Four of these plates, eight in each folding rule and 160,000 a year, tie one wooden leg to the pivot of a hinge. From the pivot's axis, which lies 0.15 mm above the leg's face, the leg is 4.86 mm thick and has a saw slot 0.72 mm wide and 16.2 mm deep for each plate, crossed by 1.7 mm pins 5 and 13.5 mm out and 2.58 mm below the axis; the next leg is hollowed to 2.8 mm radius round the axis. The 2.00 mm steel pivot must not turn in the plate, which is clamped between a nickel silver plate that rubs on it and a brass washer, and leaning on the open rule pulls one plate with up to 100 N.

Brass runs well against nickel silver, and C260 strip blanks cleanly, which suits 160,000 a year. At 0.76 mm the plate is 0.04 mm thicker than its slot, so the wood grips it.

The eye is 5 mm across and turns in the next leg's hollow with 0.3 mm to spare. Its bore is 1.98 mm, so the pivot is driven tight. The wall is 1.51 mm, two thicknesses, which blanking allows. Under 100 N the two walls together, 2 × 1.51 × 0.76 mm, carry 44 MPa.

The tail is 16 mm long, just short of the slot's floor, and 4.86 mm high, so it fills the leg from face to face. Two 1.65 mm holes take the cross pins 0.05 mm tight. They are drilled together with the wood, so that they line up. Corners are rounded 0.4 mm for the punch.

The model, in OpenSCAD:

```openscad
// Inner knuckle plate.

$fn = 96;

PLATE_T = 0.91;                         // stock gauge of the plates on both faces of the rule's middle joint
MID_T = 3.04;                           // stock gauge of the plate between them; the three together are as thick as the leg
THICK = MID_T + 2 * PLATE_T;
EYE_RISE = 0.15;                        // of the axis over the face, so that the fold doesn't bind at the hinge
AXIS_Z = THICK + EYE_RISE;
BARREL_D = 5;
KNUCKLE_T = 0.76;
KNUCKLE_L = 16;
KNUCKLE_CORNER_R = 0.4;
KNUCKLE_D = 2;
KNUCKLE_FIT = 0.02;                     // driven tight in the inner plates' reamed eyes, free in the outer ones
INNER_EYE = KNUCKLE_D - KNUCKLE_FIT;
CROSS_PIN_D = 1.7;
CROSS_PIN_HOLE = CROSS_PIN_D - 0.05;    // tight in wood and plates alike, but too little to split the wood
CROSS_PINS = [5, 13.5];                 // from the knuckle's axis

eps = 0.01;

module knuckle_blank() {
    r = KNUCKLE_CORNER_R;
    linear_extrude(KNUCKLE_T)
        // inner corners, where the barrel meets the leaf
        offset(r = -r) offset(delta = r)
            union() {
                circle(d = BARREL_D);
                // outer corners of the leaf
                offset(r = r) offset(delta = -r)
                    translate([0, -AXIS_Z])
                        square([KNUCKLE_L, THICK]);
            }
}

module hole(d) {
    translate([0, 0, -eps])
        cylinder(d = d, h = KNUCKLE_T + 2 * eps);
}

module plate(eye) {
    difference() {
        knuckle_blank();
        hole(eye);
        for (x = CROSS_PINS)
            translate([x, THICK / 2 - AXIS_Z, 0])
                hole(CROSS_PIN_HOLE);
    }
}

plate(INNER_EYE);
```
